A spraying drone stands on two hoops, one at the front and one at the rear. Each passes under the hub and forms a left and a right leg.

Datum: middle of the top run's axis; x sideways, z up; mm.

- Hub clamps: 18 bore, 14 long, centred at x = ±128 on a level run.
- Feet: sockets of 18.1 bore, leaning 13° outward. Their floors are at x = ±338.1, z = -658.8. An M4 bolt crosses each socket 14 from its floor, in the hoop's plane.
- Side rails: fittings of 18.1 bore slide up the legs to z = -324, each held by an M4 bolt running fore and aft.
- A tank 320 wide hangs between the legs, from z = -20 to -239.
- Load: on rough ground, the skid may push one leg up with 461 N, at x = ±340.6.
- Mud, rain and farm chemicals.

We need 200 a year.

One bent tube makes both legs and the top run, with no joint where the bending is highest. The material is 6061-T6.

The neighbours fix the outside at 18 mm, so the wall is the free size. With 461 N on one leg, the lever to the edge of the hub clamp is 206 mm, or 95 N m. A 2 mm wall has a section modulus of 363 mm³, which gives 262 MPa. The yield is typically about 276, but only 240 is guaranteed, so the wall as drawn is 9% too weak and a leg may stay bent. Before the hoop is made, the wall must grow to 2.5 mm, which gives 417 mm³ and 228 MPa. That margin is small and needs a test; a 1.5 mm wall would reach 320 MPa and stay bent.

Each corner turns through 77° at a 45 mm radius, 2.5 times the diameter. That stretches the outside of the bend by 20%, and 6061 in T6 cracks at about 12%, so the tube is bent as T4 and aged to T6 afterwards. The bends begin 15 mm outside the clamps, so the clamps hold straight tube, and the legs pass the tank with room to spare.

The rail bolts' 4.2 mm holes run fore and aft. They come out on the neutral axis for sideways bending and cost little strength. The foot holes lie across it, but there the bending is small.

The model, in OpenSCAD:

```openscad
// Leg hoop.

$fn = 192;

FLOOR_Z = 694;  // underside of the hub; sizes in _Z are heights above the ground, and HOOP_Z is the datum's
LEG_D = 18;
HOOP_WALL = 2;
LEG_LEAN = 13;
HOOP_X = 186;
HOOP_BEND = 45;
SADDLE_H = 12;
HOOP_Z = FLOOR_Z - SADDLE_H;
FOOT_D = 25;
SKID_Z = FOOT_D / 2;
RAIL_Z = 358;
TEE_FLOOR = 11;
TEE_BOLT = 25;
eps = 0.01;

function leg_x(z) = HOOP_X + (HOOP_Z - z) * tan(LEG_LEAN);

module through(d, reach = 60) {
    cylinder(d = d, h = 2 * reach, center = true);
}

module both_legs() {
    for (side = [0, 1])
        mirror([side, 0, 0])
            children();
}

// Bolt holes in each leg: the side rail's, on the neutral axis for sideways bending, and the foot's, across it.
module hoop_holes() {
    foot = SKID_Z + TEE_BOLT * cos(LEG_LEAN);
    both_legs() {
        translate([leg_x(RAIL_Z), 0, RAIL_Z - HOOP_Z])
            rotate([90, 0, 0])
                through(4.2, LEG_D);
        translate([leg_x(foot), 0, foot - HOOP_Z])
            rotate([0, 90 - LEG_LEAN, 0])
                through(4.2, LEG_D);
    }
}

foot_z = SKID_Z + TEE_FLOOR * cos(LEG_LEAN);
bend_angle = 90 - LEG_LEAN;
setback = HOOP_BEND * tan(bend_angle / 2);  // from the sharp corner to the start of the bend
bend_x = HOOP_X - setback;
leg_length = (HOOP_Z - foot_z) / cos(LEG_LEAN) - setback;

// A round bar along the hoop's centre line, longer by extra at each foot.
module hoop_bar(d, extra = 0) {
    rotate([0, 90, 0])
        cylinder(d = d, h = 2 * (bend_x + eps), center = true);
    both_legs() {
        translate([bend_x, 0, -HOOP_BEND])
            rotate([90, 0, 0])
                rotate([0, 0, LEG_LEAN])
                    rotate_extrude(angle = bend_angle)
                        translate([HOOP_BEND, 0])
                            circle(d = d);
        translate([leg_x(foot_z), 0, foot_z - HOOP_Z])
            rotate([0, -LEG_LEAN, 0])
                translate([0, 0, -extra])
                    cylinder(d = d, h = leg_length + extra + eps);
    }
}

difference() {
    hoop_bar(LEG_D);
    hoop_bar(LEG_D - 2 * HOOP_WALL, extra = 1);
    hoop_holes();
}
```
